Needed: 200 a year of the wear strip that sets the running play of a lengthwise slide and locks it when asked. It lies between a steel carriage, 174 mm long, and the 60 degree flank of a cast-iron dovetail 126 mm long, 32 mm wide at the root and 21 mm high. With the carriage centred, its groove leaves nominally 5.04 mm beside the flank, measured horizontally, which varies a little from one carriage to the next, 0.04 mm beside the opposite flank, and 21.5 mm of height. A single horizontal M5 screw reaches the strip at mid-length, 15 mm above the root; slackened, it must leave the slide free but without rocking, though the load overhangs the carriage's end.

One screw at the middle can't set a strip of this length: the ends would be unsupported, and an overhanging load would rock the carriage. So the strip's back lies on the groove's flank from end to end, and its thickness sets the play.

I use drawn brass C360 strip, sawn to 170 mm, 4 mm shorter than the carriage. Finished, it is nominally 5 mm thick horizontally, which leaves 0.04 mm to run on each flank, 0.08 mm in all. Since the gap varies, the strip starts 5.3 mm thick horizontally, 4.6 mm square to the flank, and the back is faced to the gap measured on each carriage. Strip that started at 5 mm would be too thin for every gap over the nominal. That costs a fitter some time, but needs no row of adjusting screws.

The strip is 21 mm high under the 21.5 mm roof. The M5 screw bears in a 6 mm pocket, 2 mm deep at its centre. The pocket's floor is upright, square to the screw, and its wall keeps the strip from creeping along the groove.

CAD program (CadQuery, mm):

```python
"""Long gib."""

import math
import cadquery as cq

RUN = 0.04  # horizontal play on each flank of the dovetail
DOVETAIL_ANGLE = 60
FLANK = 1 / math.tan(math.radians(DOVETAIL_ANGLE))
LAND, WAY_ROOF = 1, 0.5  # blunted edges, and room over a way
GIB_T = 5
GIB_POCKET_D, GIB_POCKET = 6, 2  # the screw's tip keeps the gib from creeping
LONG_ROOT, LONG_H = 32, 21
LONG_GIB_L = 170
LOCK_SCREW_Z = 15


def gib_section(root, height):
    inner, outer, low = root / 2 + RUN, root / 2 + RUN + GIB_T, WAY_ROOF / 2
    high = height + low
    return [(-inner - (low + LAND) * FLANK, low), (-inner - (low + LAND) * FLANK, low + LAND), (-inner - high * FLANK, high),
            (-outer - (high - LAND) * FLANK, high), (-outer - (high - LAND) * FLANK, high - LAND), (-outer - low * FLANK, low)]


def gib_floor(root, z):
    """From the middle of a way to where a gib screw bears."""
    return root / 2 + RUN + GIB_T + z * FLANK - GIB_POCKET


gib = cq.Workplane("YZ").polyline(gib_section(LONG_ROOT, LONG_H)).close().extrude(LONG_GIB_L / 2, both=True)
pocket = (
    cq.Workplane("XZ", origin=(0, -gib_floor(LONG_ROOT, LOCK_SCREW_Z), LOCK_SCREW_Z))
    .circle(GIB_POCKET_D / 2)
    .extrude(GIB_T)
)

result = gib.cut(pocket)
```
